A pair of angular contact bearings takes the thrust of a ball screw. This part holds their outer rings in an aluminium housing.

Requirements, with depths measured inward from the housing's rear face:

- Outer ring: 22 mm diameter, face at 2 mm; inside 18.5 mm diameter lies a shield, sunk 0.3 mm, which must not be pressed
- The inner ring, 12.5 mm across, and the 12 mm screw turn freely through the middle
- Bearing seat: a raised rim, 24.4 mm diameter, ends at 2.5 mm
- Pocket around it: 35 x 33 mm, corners R5, floor at 5.5 mm
- Four M3 threads in that floor, at ±12.5 and ±10.5 mm from the axis
- Nothing may stand out of the rear face, since a carriage runs up to it
- Thrust 537 N at the motor's peak; 1,500 a year

The clamp force must reach the ring and nothing else. So the plate has a recess 3 mm deep whose floor meets the ring, while its face stays 0.5 mm off the pocket's floor and the rim stays 0.5 mm off the recess.

The recess is 24.8 mm wide and locates on the 24.4 mm rim. The 16 mm bore clears the turning inner ring by 1.75 mm all round; the shield lies below the ring's face and is not touched.

Only 2 mm of plate is left over the ring, so I choose C45 steel, milled from flat bar in two set-ups and blackened. At 1 N m each M3 screw pulls about 1.7 kN, and four give far more than the 537 N thrust. Their button heads sink into 2.2 mm counterbores. At 34 x 32 x 5 mm the plate lies flush in its pocket.

The model, in build123d:

```python
"""Bearing retainer. Its face toward the housing is at z = 0; the floor of its recess clamps the outer rings"""

from build123d import *

EDGE = 0.3
CLEAR = {2.5: 2.9, 3: 3.4, 4: 4.5, 5: 5.5}
HOUSING_L = 62
M3_CBORE_D = 6
FIXED_W = 7
FIXED_Y = 46
SEAT_RIM_D = 24.4
SHOULDER_Y = FIXED_Y + 2 * FIXED_W
RETAINER_W = 34
RETAINER_H = 32
RETAINER_T = 5
RETAINER_R = 4.5
RETAINER_BORE = 16
RETAINER_GRIP = 2.8
RETAINER_Y = HOUSING_L - RETAINER_T
RETAINER_RECESS_D, RETAINER_RECESS = SEAT_RIM_D + 0.4, SHOULDER_Y - RETAINER_Y
RETAINER_SCREWS = [(x, y) for x in (-12.5, 12.5) for y in (-10.5, 10.5)]
HIGH = (Align.CENTER, Align.CENTER, Align.MAX)


def face_back(z):
    """A plane at z that looks along -Z; its x runs along -X."""
    return Plane((0, 0, z), x_dir=(-1, 0, 0), z_dir=(0, 0, -1))


def led_in_hole(d, depth, lead_in=EDGE):
    """A seat with a chamfer at its mouth."""
    Hole(d / 2, depth)
    Cone(d / 2 - lead_in, d / 2 + lead_in, 2 * lead_in, align=HIGH, mode=Mode.SUBTRACT)


with BuildPart() as retainer:
    with BuildSketch():
        RectangleRounded(RETAINER_W, RETAINER_H, RETAINER_R)
    extrude(amount=-RETAINER_T)
    Hole(RETAINER_BORE / 2)
    led_in_hole(RETAINER_RECESS_D, RETAINER_RECESS)
    with Locations(face_back(-RETAINER_T)), Locations(*RETAINER_SCREWS):
        CounterBoreHole(CLEAR[3] / 2, M3_CBORE_D / 2, RETAINER_T - RETAINER_GRIP)

result = retainer.part
```
